We need the top plate of a spraying drone's hub, 200 a year. Measure from the hub's centre. Eight arm brackets lie under it at 22.5 degrees and every 45 degrees on. Each has four M4 threads, 134 and 173 mm out and 19.5 mm to either side of the arm's line. Full thrust pushes each bracket inward on the plate with 2.6 kN.

Eight M4 posts stand 101 mm out, at 0 degrees and every 45. Each arm has a 28.2 mm round neck that swings up 80 degrees through the plate, about a pivot 150 mm out and 23 mm below the underside. An octagonal circuit board, 150 mm across flats, must lift out through the middle, its flats facing the posts. Lead bundles up to 20 mm across rise at (±78, ±32). Between the brackets, side panels stand 181.4 mm from the centre. It may get wet.

The plate is flat, full of openings and needed 200 times, so I rout it from 3 mm phenolic laminate. That needs no tool, doesn't rust and insulates above a live board.

Each bracket's 2.6 kN spreads over four screws, about 640 N each. On a 4 mm screw in 3 mm of plate that is 53 MPa of bearing pressure. The bracket holes are 4.2 mm, close enough for the screws to share the load. The post holes are 4.5 mm.

Slots 29.2 mm wide, open at the rim, leave the rising necks 0.5 mm a side. They end 138.4 mm from the centre, just inside the raised neck. The hatch is an octagon 156 mm across flats, about 3 mm clear of the board all round. Four 22 mm lead holes break into four of its corners. The outline has flats at 181 mm, inside the panels, and runs out to 188 mm over the brackets. Eight 26 mm openings lie 152 mm out.

The model, in CadQuery:

```python
"""Upper plate."""

import math
import cadquery as cq

ARM_STEP = 45
ARM_ANGLES = [ARM_STEP / 2 + ARM_STEP * k for k in range(8)]
PANEL_ANGLES = [ARM_STEP * k for k in range(8)]
PIVOT_R = 150  # the fold's pivot, inside the bracket's channel
CLEAR = {3: 3.4, 4: 4.5}  # clearance holes
BRACKET_FRONT = 38
BRACKET_PITCH = 39  # square screw pattern
BRACKET_REAR_X = -16
BRACKET_HOLES = [(BRACKET_REAR_X + i * BRACKET_PITCH, s * BRACKET_PITCH / 2) for s in (1, -1) for i in (0, 1)]
BRACKET_HOLE_D = 4.2
PLATE_T = 3
HUB_FLAT = 184  # centre to the face of a panel
FOLD_SLOT, FOLD_SLOT_R = 29.2, 153  # the raised arm stays clear of the plate
SPACER_R = 101
HATCH_FLAT = 78
HATCH_CORNER = 6
HARNESS_R, HARNESS_D = 132, 26  # this plate's openings lie 20 mm further out
DECK_WAYS, DECK_WAY_D = [(sx * 78, sy * 32) for sx in (1, -1) for sy in (1, -1)], 22
PANEL_T = 2
SIN, COS = math.sin(math.radians(ARM_STEP / 2)), math.cos(math.radians(ARM_STEP / 2))


def polar(r, degrees):
    return r * math.cos(math.radians(degrees)), r * math.sin(math.radians(degrees))


def on_arms(points):
    """Points given from a pivot, at all eight arms."""
    return [
        polar(math.hypot(PIVOT_R + x, y), a + math.degrees(math.atan2(y, PIVOT_R + x)))
        for a in ARM_ANGLES
        for x, y in points
    ]


def plate_outline(flat):
    """Eight flats behind the panels, and eight ends at the brackets."""
    end = PIVOT_R + BRACKET_FRONT
    half = (flat - end * COS) / SIN
    return on_arms([(BRACKET_FRONT, -half), (BRACKET_FRONT, half)])


SPACERS = [polar(SPACER_R, a) for a in PANEL_ANGLES]


def octagon(flat):
    return [polar(flat / COS, a) for a in ARM_ANGLES]


hatch = (
    cq.Workplane("XY")
    .polyline(octagon(HATCH_FLAT)).close()
    .extrude(PLATE_T)
    .edges("|Z").fillet(HATCH_CORNER)
)

fold_slots = (
    cq.Workplane("XY")
    .polarArray(FOLD_SLOT_R + 30, ARM_ANGLES[0], 360, 8)
    .slot2D(60 + FOLD_SLOT, FOLD_SLOT)
    .extrude(PLATE_T)
)

plate = (
    cq.Workplane("XY")
    .polyline(plate_outline(HUB_FLAT - PANEL_T - 1)).close()
    .extrude(PLATE_T)
    .edges("|Z").fillet(3)
    .cut(fold_slots)
    .cut(hatch)
)

plate = (
    plate.faces(">Z").workplane(origin=(0, 0, PLATE_T))
    .pushPoints(on_arms(BRACKET_HOLES)).hole(BRACKET_HOLE_D)
    .pushPoints(SPACERS).hole(CLEAR[4])
    .pushPoints([polar(HARNESS_R + 20, a) for a in PANEL_ANGLES]).hole(HARNESS_D)
    .pushPoints(DECK_WAYS).hole(DECK_WAY_D)
)

result = plate
```
